One pin design is to do two jobs in a truck's tiller: as the hinge on which the arm tips, and as the stop that ends its travel both ways. That makes 300 a year.

Both pins cross between two steel cheeks, 6 mm thick with inner faces 62 apart, through holes of 12.2. Nothing may stand out more than 5 mm beyond the cheeks, and the pins must keep the cheeks from spreading.

On the hinge, the arm turns in two bushes of 12 mm bore, 7 long, near the cheeks. An angle sensor's ring, bore 12.02, is clamped to the same pin, so the pin must never creep round.

On the stop, the arm's flat back bears over the middle 44 mm. A driver's 300 N at the top of the tiller becomes 6.6 kN there. Indoor use.

The stop is the harder job and sets the steel. The pin spans 68 mm between the cheeks' middles, and 6.6 kN over the central 44 bends it with 3.3 × (34 − 11) = 76 N·m. In a 12 mm pin that is about 450 MPa, which would bend mild steel for good. Quenched and tempered 42CrMo4 takes it, and it can still be turned.

The body is 11.96 across, so it slides through bushes and sensor. It is 74 long and ends flush with the cheeks. Both ends are tapped M8, 13 deep, for low-headed screws that hold the cheeks in. The threads stop well short of the middle, where bending is greatest.

The last 5 mm or so is knurled to 12.28. It bites into one cheek's 12.2 hole and stops the pin turning, so the sensor keeps its zero. The plain end goes in first.

The model, in CadQuery:

```python
"""Pitch pin."""

import cadquery as cq

PITCH = {3: 0.5, 4: 0.7, 5: 0.8, 6: 1.0, 8: 1.25, 10: 1.5, 12: 1.75, 16: 2.0, 20: 2.5}  # metric coarse threads
HINGE_D = 12
ARM_W = 60
YOKE_T, YOKE_V = 6, ARM_W / 2 + 1
KNURL_D = HINGE_D + 0.28


def turned(profile):
    """Revolves a half section about an axis."""
    points = [(d / 2, z) for d, z in profile]
    return cq.Workplane("XZ").polyline(points).close().revolve(360, (0, 0), (0, 1))


def tapped(face, depth, m):
    """Blind threads, drilled three pitches deeper."""
    d = round(m - PITCH[m] + 0.01, 1)
    thread_end = face - depth
    drill_end = thread_end - 3 * PITCH[m]
    return turned([(0, face), (m, face), (m, thread_end), (d, thread_end), (d, drill_end), (0, drill_end - 0.3 * d)])


PIN_END = YOKE_V + YOKE_T
PIN_THREAD = 13
PITCH_PIN = [(0, -PIN_END), (HINGE_D - 0.04, -PIN_END), (HINGE_D - 0.04, YOKE_V), (KNURL_D, YOKE_V + 0.6), (KNURL_D, PIN_END), (0, PIN_END)]


def tapped_pin(profile, m):
    pin = turned(profile).faces("<Z or >Z").edges().chamfer(0.5)
    thread = tapped(profile[-1][1], PIN_THREAD, m)
    return pin.cut(thread).cut(thread.mirror("XY"))


result = tapped_pin(PITCH_PIN, 8)
```
